Three sides of a square gripper box are this piece, which makes 450 a year. The box is 530 mm square outside, with its corners clipped by 8 mm at 45 degrees, and the next wall meets each end at a right angle. Take the middle of the outer face, at its foot, as datum. The lid rests 48.5 mm up, with M4 screws at 0, ±78, ±156 and ±243 mm, 5 mm in, that reach 9.2 mm down. It also has sockets, 4.1 mm wide and 4.5 mm deep, at ±195 mm, 5 mm in, to place the wall. A face sheet closes the foot with M3 screws at ±47, ±141 and ±235 mm, 6.5 mm in; it pushes up with a share of 750 N. A plate 460 mm square moves inside and needs 10 mm of air all round. Iron dust must stay out.

This is a straight bar with holes in two edges, so it is milled from 6061-T6 and anodised black. A thickness of 10 mm leaves 3 mm of metal on each side of the M4 threads and 25 mm of air round the moving plate.

Each end is a mitre with half of the clipped corner. It is cut 0.1 mm short, so that the neighbours never push the wall out of place. Two 4 mm dowels do the placing: they are pressed into reamed holes 6.5 mm deep and stand 3.5 mm up into the lid's sockets. The narrow gap left at the mitre is closed with sealant.

The M4 holes are threaded for 11 mm and drilled to 14 mm. From below, the M3 holes are threaded for 9.5 mm and drilled to 11.5 mm. Together that is 25.5 mm of the 48.5 mm height, so the two rows cannot meet.

The model, in FreeCAD:

```python
"""Wall."""

import FreeCAD as App
import Part
from FreeCAD import Vector

TAP_DRILL = {3: 2.5, 4: 3.3, 6: 5, 8: 6.8}
SCREW, SMALL_SCREW = 4, 3
SCREW_THREAD, SCREW_DRILL = 11, 14  # depths of a blind M4 hole
SIDE = 530
BOX_H = 58
CORNER_CLIP = 8
LID_T = 8
LID_SPIGOT = 1  # stands down between the walls
LID_Z = BOX_H - LID_T
FACING_T, FACE_T = 0.5, 2  # rubber, and the stainless sheet that it is stuck to
WALL_T = 10
WALL_Z = FACING_T + FACE_T
WALL_H = LID_Z + LID_SPIGOT - WALL_Z
MITRE_PLAY = 0.1  # off each end of a wall, so that its dowels alone place it
INSIDE = SIDE - 2 * WALL_T
EDGE_SCREW_PITCH, EDGE_SCREW_END = 78, 243
EDGE_SCREW_X = [-EDGE_SCREW_END, *(k * EDGE_SCREW_PITCH for k in range(-2, 3)), EDGE_SCREW_END]
DOWEL_D, DOWEL_L, DOWEL_PROUD = 4, 10, 3.5  # ISO 2338; two in each wall stand up into the lid
DOWEL_X = (-2.5 * EDGE_SCREW_PITCH, 2.5 * EDGE_SCREW_PITCH)
FACE_SCREW_IN, FACE_SCREW_PITCH, FACE_SCREWS = 6.5, 94, 6
FACE_SCREW_X = [(k - (FACE_SCREWS - 1) / 2) * FACE_SCREW_PITCH for k in range(FACE_SCREWS)]
FACE_SCREW_THREAD, FACE_SCREW_DRILL = 9.5, 11.5
PIN_PRESS, PIN_REAMING, PIN_RUN_OUT = 0.02, 0.2, 1.5  # of pins and dowels: interference, stock to ream, hole drilled deeper

UP, DOWN = Vector(0, 0, 1), Vector(0, 0, -1)


def wall_outline():
    """Outer face on y = 0; each end is a mitre and half of the box's clipped corner."""
    end = [(SIDE / 2 - CORNER_CLIP, 0), ((SIDE - CORNER_CLIP - MITRE_PLAY) / 2, (CORNER_CLIP - MITRE_PLAY) / 2), (INSIDE / 2 - MITRE_PLAY, WALL_T)]
    return end + [(-x, y) for x, y in reversed(end)]


points = [Vector(x, y, 0) for x, y in wall_outline()]
wall = Part.Face(Part.makePolygon(points + points[:1])).extrude(Vector(0, 0, WALL_H))
for x in EDGE_SCREW_X:
    top = Vector(x, WALL_T / 2, WALL_H)
    wall = wall.cut(Part.makeCylinder(SCREW / 2, SCREW_THREAD, top, DOWN))
    wall = wall.cut(Part.makeCylinder(TAP_DRILL[SCREW] / 2, SCREW_DRILL, top, DOWN))
for x in DOWEL_X:
    top = Vector(x, WALL_T / 2, WALL_H)
    wall = wall.cut(Part.makeCylinder((DOWEL_D - PIN_PRESS) / 2, DOWEL_L - DOWEL_PROUD, top, DOWN))
    wall = wall.cut(Part.makeCylinder((DOWEL_D - PIN_REAMING) / 2, DOWEL_L - DOWEL_PROUD + PIN_RUN_OUT, top, DOWN))
for x in FACE_SCREW_X:
    bottom = Vector(x, FACE_SCREW_IN, 0)
    wall = wall.cut(Part.makeCylinder(SMALL_SCREW / 2, FACE_SCREW_THREAD, bottom, UP))
    wall = wall.cut(Part.makeCylinder(TAP_DRILL[SMALL_SCREW] / 2, FACE_SCREW_DRILL, bottom, UP))

result = wall
Part.show(result)
```
